Cover for the saddle of a lamp that sits on a monitor. It hides the aiming joint and the axle of a swinging leg. Datum: the aiming axis (along x), y to the rear, z up.

- It goes down over a base plate 41 mm wide, from y −4.2 to 50.3, underside at z −6.25. Parts on the plate rise to z 4.2, but on the line between the two screws only to z 1.2.
- Two 2.2 × 8 mm tapping screws come up at x ±14, y 18. The base has seats for the cover there at z −1.75, and 6 mm of each screw stands above them.
- A link 18 mm wide leaves forwards and upwards from the axis, and swings 20°.
- Two fins on the link strike upwards at x ±7, y 15. They need a flat stop at z 4.75 and push with 47 N together.
- A loose pin, 4 mm across and 40 mm long, lies along x at y 40, z 0. Nothing else keeps it in.
- Seen from all sides above; taken off now and then to reset the joint. 60,000 a year.

As a visible cover with a modest load, this suits ABS and a straight-pull mould. It measures 45 × 58 × 12.5 mm with 1.5 mm walls and 1° of draft. The nose has a 3 mm chamfer and the tail a 6 mm radius.

The inside of the roof lies at z 4.75 and is itself the stop for the fins. The screws sit 3 mm behind and 7 mm outside the points where the fins strike, so the push has only a short way to them. Their bosses are 4.6 mm across with a 1.8 mm pilot, and a rib 1.1 mm thick ties them together under the roof.

The link passes through a slot in nose and roof, 18.4 mm wide at the top. It widens downwards at 3°, so that the mould's halves can shut against each other there without a slide.

At the pin's height the side walls are 41.8 mm apart. The pin can float 0.9 mm each way but not leave, so it needs no clips.

CAD program (FreeCAD, mm):

```python
"""Saddle shell."""

from math import radians, tan
import FreeCAD as App
import Part
from FreeCAD import Vector

DRAFT, SHUT_OFF = 1, 3
PLAY = 0.2
LINK_W = 18
SADDLE_W, SADDLE_L, SADDLE_H = 45, 58, 12.5
NOSE, NOSE_CHAMFER = 6, 3
RECESS_L, TAIL_R, SADDLE_T = 7.5, 6, 1.5
ROOM = SADDLE_H / 2 - SADDLE_T
SADDLE_SCREWS = [(-14, 18), (14, 18)]
PILOT_D = 1.8
PILOT_L = 6.5
BOSS_D = 4.6
WELL_FLOOR = 2
WELL_L = 2.5
RIB_T = 1.1


def drafted_box(width, length, height, taper):
    """A box that narrows upwards, centred on the origin in X and Y."""
    x, y = width / 2, length / 2
    d = height * tan(radians(taper))
    wedge = Part.makeWedge(-x, 0, -y, d - y, d - x, x, height, y, y - d, x - d)
    return wedge.rotated(Vector(0, 0, 0), Vector(1, 0, 0), 90)


def posts(z, places, d, length, taper):
    """Round bosses or holes that start at a height."""
    r2 = d / 2 - length * tan(radians(taper))
    return [Part.makeCone(d / 2, r2, length, Vector(x, y, z)) for x, y in places]


def saddle_block(inset=0):
    """The outside of the saddle, or the room inside it."""
    block = drafted_box(
        SADDLE_W - 2 * inset, SADDLE_L - 2 * inset, SADDLE_H - inset, DRAFT
    ).translated(Vector(0, SADDLE_L / 2 - NOSE, -SADDLE_H / 2))

    top = max(block.Faces, key=lambda f: f.CenterOfMass.z)
    tail = max(top.Edges, key=lambda e: e.CenterOfMass.y)
    block = block.makeFillet(TAIL_R - inset, [tail])

    top = max(block.Faces, key=lambda f: f.CenterOfMass.z)
    nose = min(top.Edges, key=lambda e: e.CenterOfMass.y)
    block = block.makeChamfer(NOSE_CHAMFER - 0.6 * inset, [nose])

    # All edges of the two side faces, except those at the open bottom
    sides = [f for f in block.Faces if abs(f.CenterOfMass.x) > 1]
    edges = [
        e for f in sides for e in f.Edges
        if e.CenterOfMass.z > -SADDLE_H / 2 + 0.01
    ]
    return block.makeFillet(0.5, edges)


def recess():
    """The room in the saddle's nose for the link."""
    lean = SADDLE_H * tan(radians(SHUT_OFF))
    y0, y1 = -2 * NOSE, RECESS_L - NOSE + lean
    return drafted_box(
        LINK_W + 2 * (PLAY + lean), y1 - y0, SADDLE_H, SHUT_OFF
    ).translated(Vector(0, (y0 + y1) / 2, -SADDLE_H / 2))


seat = WELL_L + WELL_FLOOR - SADDLE_H / 2
shell = saddle_block().cut(saddle_block(SADDLE_T)).cut(recess())

# Screw bosses, tied by a rib
x, y = SADDLE_SCREWS[1]
rib = drafted_box(2 * x, RIB_T, 3, DRAFT / 2)
rib = rib.rotated(Vector(0, 0, 0), Vector(1, 0, 0), 180)
rib = rib.translated(Vector(0, y, ROOM))
shell = shell.fuse(rib)
for boss in posts(seat, SADDLE_SCREWS, BOSS_D, PILOT_L, -DRAFT / 2):
    shell = shell.fuse(boss)
for pilot in posts(seat, SADDLE_SCREWS, PILOT_D, PILOT_L, DRAFT / 2):
    shell = shell.cut(pilot)

result = shell.removeSplitter()
Part.show(result)
```
